- A solar connector's plug half: it insulates a socket contact, seals in a standard receptacle and locks there until released with a tool.
- Datum: z = 0 at the gland nut's front face, z toward the receptacle, whose face stops at z = 12.5.
- Receptacle: mouth 9.7 mm, 5 deep; bore 8.1 mm, 23 deep, with a 4 mm pin on the axis. Slots 6.8 mm wide lie 5.7 to 7.9 mm off the axis. The catches lie 6.3 mm behind the face, undercut 15°.
- System sizes: barrel 8.0 mm, 22.5 mm long, whose first 4.5 mm is a 9.2 mm step with an O-ring of 7.2 x 1.5 mm; two latch arms.
- Contact, from behind: collar 6.5 mm, z = 8 to 9.95; socket 5.3 mm to z = 33.6, at most 1.5 mm behind the housing's tip.
- Retaining ring: eight-sided, 7.2 mm across flats and 7.6 mm across its rounded corners, pressed in at z = 0 to 10; six barbs behind it bite 0.2 mm into the housing's bore and hold it there.
- Gland: M15 x 1.5 nut; 10.6 mm seal bead, z = -8 to -5.5; crown bearing at z = -8, kept from turning.
- 80 N pull; 1000 V; V-0; IP67; -40 to +85 °C; no finger contact.
- Yearly need: 500,000.

The latch arms must flex and spring back, so the housing is flame-retardant polyamide 6, injection moulded with split halves and two axial cores.

The nose is 8.0 mm at its root and 7.6 mm at its tip, at z = 35. Its wall is 0.78 mm or more at the side flats. A lip with a 4.8 mm hole stands ahead of the socket.

The O-ring sits on a 7.4 mm groove floor in a 9.2 mm step. It is stretched 3% and squeezed 21% by the mouth.

Each arm is 5.8 mm wide and thins from 1.2 mm at the root to 0.9 mm at the hook. The hook catches by 0.7 mm; as a uniform beam the arm strains 1.5 x 1.2 x 0.7 / 6.75² = 2.8%. The hook's 15° undercut matches the catch. A pull acts about 1 mm outside the arm's centreline and would otherwise bend it inward, toward release.

At the rear, one step stops ring and contact, and two lugs hold the crown.

The model, in build123d:

```python
"""Plug housing."""

import math
from build123d import *

DRAFT, BORE_DRAFT = 1, 0.5
BODY_D, FLATS, BLEND_R = 18.8, 10.4, 4
FLANGE_Z = (0.8, 2.5)  # a tight nut stands clear of the flange, with half a turn in hand
COLLAR_D, COLLAR_Z, CONE_Z = 13.2, 4.8, 7.2
POCKET_X, POCKET_W, POCKET_DEPTH = 6.1, 2.4, 3.5
THREAD_D = 15
STUB_L = 8
LUG_W, LUG_L = 2, 0.8  # two lugs keep the crown from turning with the nut
SEAT_D, SEAT_Z = 10, -5.5  # the cable seal's seat
CHAMBER_D, STEP_Z = 7.5, 10  # the retaining ring's bore, and the step that stops both ring and contact
BRIDGE_L = 6.3
SLOT_OUT = 7.9
PLUG_L, PLUG_CORE_D = 12.5, 11
NOSE_D, NOSE_TIP_D, NOSE_L, NOSE_FLATS = 8, 7.6, 22.5, 7
SHOULDER_D, SHOULDER_L = 9.2, 4.5
ORING_Z = PLUG_L + 2.6
GROOVE_D, GROOVE_W = 7.4, 2  # the groove's floor
LIP_D, LIP_L = 4.8, 0.8
NOSE_BORE_D = 5.45
PLUG_POCKETS = [(3, 11.3)]
ARM_IN, ARM_OUT, ARM_W, ARM_L = (6.6, 6.9, 7.2), 7.8, 5.8, 10.4  # inner face at root, hook and tip
HOOK_X, HOOK_Z, ARM_TIP_X = SLOT_OUT + 0.7, BRIDGE_L + 0.45, SLOT_OUT - 0.3
UNDERCUT = 15  # of hook and catch, so that a pull draws the hook further in
CROWN_D = 13


def slope(length, angle=BORE_DRAFT):
    return length * math.tan(math.radians(angle))


def turned(*points):
    """A solid of revolution about Z through (radius, z) points."""
    with BuildPart() as part:
        with BuildSketch(Plane.XZ):
            Polygon(*points, align=None)
        revolve(axis=Axis.Z)
    return part.part


def housing_body(length, core_d, pockets):
    """Flat-sided body with its cored pockets, flange, collar and threaded stub."""
    with BuildPart() as body:
        with BuildSketch(Plane.XZ), Locations((0, sum(FLANGE_Z) / 2)):
            Rectangle(BODY_D + 2, FLANGE_Z[1] - FLANGE_Z[0])
        extrude(amount=BODY_D / 2 + 1, both=True, taper=BORE_DRAFT)
        with BuildSketch(Plane.XY.offset(length)) as section:
            Rectangle(BODY_D + 2, FLATS)
            Circle(core_d / 2)
            fillet(section.vertices().filter_by(lambda v: abs(v.X) < core_d / 2), BLEND_R)
        extrude(amount=sum(FLANGE_Z) / 2 - length)
        Cylinder(BODY_D / 2, 3 * length, mode=Mode.INTERSECT)
        for side in (1, -1):
            with BuildSketch(Plane.XZ.offset(side * FLATS / 2)):
                for z0, z1 in pockets:
                    with Locations((POCKET_X, (z0 + z1) / 2), (-POCKET_X, (z0 + z1) / 2)):
                        RectangleRounded(POCKET_W, z1 - z0, 0.4)
            extrude(amount=-side * POCKET_DEPTH, taper=DRAFT, mode=Mode.SUBTRACT)
        with Locations((0, 0, -STUB_L)):  # the lugs, which the bore parts
            Cylinder(CROWN_D / 2, 2 * LUG_L)
            with GridLocations(0, CROWN_D + LUG_W, 1, 2):
                Box(CROWN_D, CROWN_D, 2 * LUG_L, mode=Mode.SUBTRACT)
        r, z = THREAD_D / 2, sum(FLANGE_Z) / 2
        add(turned((0, -STUB_L), (r - 0.8, -STUB_L), (r, 0.8 - STUB_L), (r, z), (COLLAR_D / 2, z), (COLLAR_D / 2, COLLAR_Z),
                   (core_d / 2 - 0.1, CONE_Z), (0, CONE_Z)))
    return body.part


def rear_bore(*front):
    """Seal seat and ring's bore, each with a lead-in, then the given (radius, z) points of the contact's guide."""
    seat, chamber, end = SEAT_D / 2, CHAMBER_D / 2 + slope(STEP_Z - SEAT_Z - 1), -STUB_L - LUG_L
    return turned((0, end), (seat + 0.65, end), (seat + 0.6, -STUB_L), (seat, 0.8 - STUB_L), (seat, SEAT_Z), (chamber + 0.35, SEAT_Z), (chamber, SEAT_Z + 1),
                  (CHAMBER_D / 2, STEP_Z), *front, (0, front[-1][1]))


def plug_bores():
    """The room of the rear core, and that of the front core, which forms the lip ahead of the socket."""
    tip, r, lip = PLUG_L + NOSE_L, NOSE_BORE_D / 2, LIP_D / 2
    return (rear_bore((r + slope(tip - LIP_L - STEP_Z), STEP_Z), (r, tip - LIP_L)),
            turned((0, tip - LIP_L), (lip, tip - LIP_L), (lip, tip - 0.3), (lip + 0.15, tip), (0, tip)))


root, tip, step = PLUG_L + SHOULDER_L, PLUG_L + NOSE_L, SHOULDER_D / 2
g0, g1 = ORING_Z - GROOVE_W / 2, ORING_Z + GROOVE_W / 2
with BuildPart() as part:
    add(housing_body(PLUG_L, PLUG_CORE_D, PLUG_POCKETS))
    with BuildSketch(Plane.XZ), Locations((0, PLUG_L)):  # draft on the mating face
        Rectangle(BODY_D + 2, 1, align=(Align.CENTER, Align.MIN))
    extrude(amount=BODY_D / 2, both=True, taper=-BORE_DRAFT, mode=Mode.SUBTRACT)
    add(turned((0, PLUG_L - 1), (step, PLUG_L - 1), (step, g0 - 0.05), (GROOVE_D / 2, g0), (GROOVE_D / 2, g1), (step, g1 + 0.05), (step, root - 0.2),
               (NOSE_D / 2, root + 0.4), (NOSE_TIP_D / 2, tip - 0.3), (NOSE_TIP_D / 2 - 0.3, tip), (0, tip)))
    with BuildSketch(Plane.XZ):  # flats on the nose, which follow its taper
        flat = NOSE_FLATS / 2
        Polygon((flat + (NOSE_D - NOSE_TIP_D) / 2, root + 0.7), (step, root + 0.7), (step, tip), (flat, tip), align=None)
        mirror(about=Plane.YZ)
    extrude(amount=NOSE_D / 2, both=True, mode=Mode.SUBTRACT)
    with BuildSketch(Plane.XZ):  # latch arms, with lead-in ramps
        with Locations((0, PLUG_L)):
            Polygon((ARM_IN[0] - 0.8, -0.5), (ARM_OUT, -0.5), (ARM_OUT, HOOK_Z), (HOOK_X, HOOK_Z - slope(HOOK_X - ARM_OUT, UNDERCUT)),
                    (HOOK_X, HOOK_Z + 0.5), (ARM_TIP_X, ARM_L), (ARM_IN[2], ARM_L), (ARM_IN[1], HOOK_Z), (ARM_IN[0], 0.5), align=None)
        mirror(about=Plane.YZ)
    extrude(amount=ARM_W / 2, both=True, taper=BORE_DRAFT)
    add(plug_bores(), mode=Mode.SUBTRACT)

result = part.part
```
